A servo motor's encoder chamber needs a lid that can be taken off for service. Datum: the sealing land in the chamber's opening, z = 0, positive outward; x and y from the shaft's axis.

- The land lies in a recess 3 deep. Its mouth has corners at (33.9, 44.2), (33.9, 17), (41.7, 17), (41.7, −15) and (19.8, −35.4), mirrored in x and rounded by 4.6, 2, 4.6, 4.6 and 11.
- M3 threads at (±29, 26) and (±25, −24.5), in bare metal bosses level with the land.
- A silicone seal, 1.5 thick when free, lies on the land and wants 20 to 25 % squeeze, however hard the screws are tightened.
- The encoder ends at z −1.5. Keep 5 mm of air behind it over the middle 40 mm.
- The lid must be earthed through its seat.
- Stand out no more than 10 from the land.
- 12,000 a year.

The squeeze has to come from the lid's shape and not from the fitter's hand. Each screw hole therefore has a round stop, 5.2 mm across and 1.15 mm high, that lands on its boss. The 1.5 mm seal is pressed to 1.15 mm, which is 23 %. Left unpainted, the stops also earth the lid.

Die casting in A380 gives plate, stops, holes and dome in one shot with no machining. The screw holes are cast with a slight taper, 3.3 mm at the narrow end.

The plate is 2.5 mm thick and 0.45 mm smaller all round than the recess's mouth. A flat plate would leave only 1.15 + 1.5 = 2.65 mm behind the encoder. A dome 52 mm across and 3.3 mm deep raises that to 5.95 mm. The lid then ends 6.95 mm from the land.

The model, in CadQuery:

```python
"""Rear cover. Z = 0 lies on the pressed gasket, 1.15 outside the land, and Z points into the chamber, against the brief's z. The dome gives room behind the encoder"""

from math import hypot
import cadquery as cq

REBATE = [(33.9, 44.2, 4.6), (33.9, 17, 2), (41.7, 17, 4.6), (41.7, -15, 4.6), (19.8, -35.4, 11)]
COVER_T = 2.5
GASKET_GAP = 1.15
STOP_D = 5.2
DOME_D, DOME_H = 52, 3.3
COVER_SCREWS = [(side * x, y) for x, y in ((29, 26), (25, -24.5)) for side in (1, -1)]


def both_sides(half):
    """The whole outline of which half is the right side, from the top down."""
    return [*half, *[(-p[0], *p[1:]) for p in reversed(half)]]


def inset(corners, by):
    """A clockwise outline of (x, y, radius), moved inward."""
    moved = []
    for before, here, after in zip(corners[-1:] + corners, corners, corners[1:] + corners[:1]):
        a, b = ((cq.Vector(q[:2]) - cq.Vector(p[:2])).normalized() for p, q in ((before, here), (here, after)))
        step = cq.Vector(a.y + b.y, -a.x - b.x) * (by / (1 + a.dot(b)))
        moved.append((here[0] + step.x, here[1] + step.y, here[2] + (by if a.cross(b).z > 0 else -by)))
    return moved


def profile(corners):
    """A wire through corners (x, y) or (x, y, radius)."""
    face = cq.Face.makeFromWires(cq.Wire.makePolygon([cq.Vector(*p[:2]) for p in corners], close=True))
    for p in corners:
        if len(p) > 2 and p[2]:
            face = face.fillet2D(p[2], [min(face.Vertices(), key=lambda v: hypot(v.X - p[0], v.Y - p[1]))])
    return face.outerWire()


def revolved(corners):
    """A half section of (radius, z), revolved about Z."""
    wire = profile(corners).moved(cq.Plane.named("XZ").location)
    return cq.Workplane("XZ").add(wire).toPending().revolve(360, (0, 0, 0), (0, 1, 0))


def at_screws(r1, r2, height, z=0):
    """A cone at each cover screw, r1 at z and r2 at the top."""
    cone = cq.Solid.makeCone(r1, r2, height, cq.Vector(0, 0, z))
    return cq.Workplane("XY").pushPoints(COVER_SCREWS).eachpoint(lambda loc: cone.moved(loc))


edge, dome = inset(both_sides(REBATE), 0.45), DOME_D / 2
plate = cq.Solid.makeLoft([profile(edge), profile(inset(edge, 0.15)).moved(cq.Location((0, 0, -COVER_T)))], True)
cover = (
    cq.Workplane(obj=plate)
    .union(revolved([(0, -1), (dome + 2.5, -1), (dome + 2.5, -COVER_T), (dome, -COVER_T, 1.5), (dome - 2, -COVER_T - DOME_H, 3), (0, -COVER_T - DOME_H)]))
    .cut(revolved([(0, 0), (dome - 1.6, 0), (dome - 3.6, -DOME_H, 1.5), (0, -DOME_H)]))
    .union(at_screws(STOP_D / 2 + 0.05, STOP_D / 2, GASKET_GAP))
    .cut(at_screws(1.65, 1.68, GASKET_GAP))
    .cut(at_screws(1.9, 1.65, COVER_T, -COVER_T))
)

result = cover
```
